Air leaves a vacuum cleaner through a round port at the back, which also takes a hose for blowing. When no hose is fitted, this cap covers the port and holds a silencer.

- The datum is the port's mouth. The port is 53.5 mm across there and widens 0.6° a side; it stands 22 mm clear of the housing. Its bore is 50 mm.
- A 5 mm pin stands 2.6 mm proud on top, 9 mm behind the mouth. The cap must lock on it by hand and not shake loose.
- The silencer is a soft foam disc, 57 mm across and 10 mm thick, lying across the mouth. It may be squeezed by about 3 mm at its rim.
- Air: up to 40 L/s, damp and warm, pushing outward with about 1 N.
- No finger of 12 mm may enter.
- Quantity: 100,000 a year.

The cap locks like a bayonet, with the foam as its spring. It is pushed on over the pin, turned 20° and let go. The foam and the exhaust push it outward, and the pin rests in a notch 0.9 mm deep, so vibration can't turn it back. The slot is 5.6 mm wide for the 5 mm pin, with a wider entry.

The sleeve reaches 17 mm over the port, which leaves 5 mm to the housing. It follows the port's taper with about 0.2 mm play a side. The grille stands 7 mm beyond the mouth, so the 10 mm foam is squeezed by 3 mm at its rim.

The grille's slots are 4 mm wide between 2 mm bars. That keeps fingers out and leaves about 1,200 mm² for the air.

It is injection moulded in PP with 2 mm walls. The mould halves meet in the grille, and one slide forms the slot.

CAD program (FreeCAD, mm):

```python
"""Exhaust cap."""

import FreeCAD as App
import Part
from FreeCAD import Vector
from math import radians, sin, sqrt, tan

THIN = 2
PLAY = 0.3
LEAST = 0.6  # degrees of draft on the sleeve, inside and out
PORT_D = 54
PORT_BORE = 50
PIN_D = 5
PIN_BACK = 9
CAP_L = 17
CAP_TURN = 20
CAP_NOTCH = 0.9
GRILLE_Z = 7
GRILLE_PITCH = 6


def lean(height, angle):
    return height * tan(radians(angle))


def post(d, h, angle):
    """A drafted round, d across at its foot, that widens over h."""
    return Part.makeCone(d / 2, d / 2 + lean(h, angle), h)


def cap_slot():
    """A bayonet slot; the silencer's spring and the exhaust hold the port's pin in the notch at its end."""
    w, turn = PIN_D + 2 * PLAY, PORT_D / 2 * sin(radians(CAP_TURN))
    r = w / 2
    left = turn + 0.4 - (w + 1.4) / 2
    right = turn + 0.4 + (w + 1.4) / 2
    # where the round of the notch meets the lower side of the slot
    notch_x = sqrt(r**2 - (r - CAP_NOTCH) ** 2)

    top = Vector(0, 0, r)
    side = Vector(-r, 0, 0)
    notch_side = Vector(-r, 0, -CAP_NOTCH)
    notch_end = Vector(notch_x, 0, -r)
    corners = [
        notch_end,
        Vector(left, 0, -r),
        Vector(left, 0, r - CAP_L),
        Vector(right, 0, r - CAP_L),
        Vector(right, 0, r),
        top,
    ]
    edges = [
        Part.Arc(top, Vector(-r * sin(radians(45)), 0, r * sin(radians(45))), side).toShape(),
        Part.LineSegment(side, notch_side).toShape(),
        Part.Arc(notch_side, Vector(0, 0, -CAP_NOTCH - r), notch_end).toShape(),
    ]
    edges += [Part.LineSegment(a, b).toShape() for a, b in zip(corners, corners[1:])]
    slot = Part.Face(Part.Wire(edges)).extrude(Vector(0, PORT_D, 0))
    return slot.translated(Vector(0, PORT_D / 3, CAP_NOTCH - PIN_BACK))


def cap_room():
    return post(PORT_D + PLAY, CAP_L + GRILLE_Z, -LEAST).translated(Vector(0, 0, -CAP_L))


gap = GRILLE_PITCH - THIN
grille = Part.makeCompound(
    [
        Part.makeBox(
            PORT_D,
            gap,
            THIN,
            Vector(-PORT_D / 2, (i - 3.5) * GRILLE_PITCH - gap / 2, GRILLE_Z),
        )
        for i in range(8)
    ]
).common(Part.makeCylinder(PORT_BORE / 2 - 1, THIN, Vector(0, 0, GRILLE_Z)))

cap = post(PORT_D + PLAY + 2 * THIN, CAP_L + GRILLE_Z + THIN, -LEAST)
cap = cap.translated(Vector(0, 0, -CAP_L))
cap = cap.makeFillet(THIN, [e for e in cap.Edges if e.BoundBox.ZMin > GRILLE_Z])
cap = cap.cut(grille).cut(cap_room()).cut(cap_slot()).removeSplitter()

result = cap
Part.show(result)
```
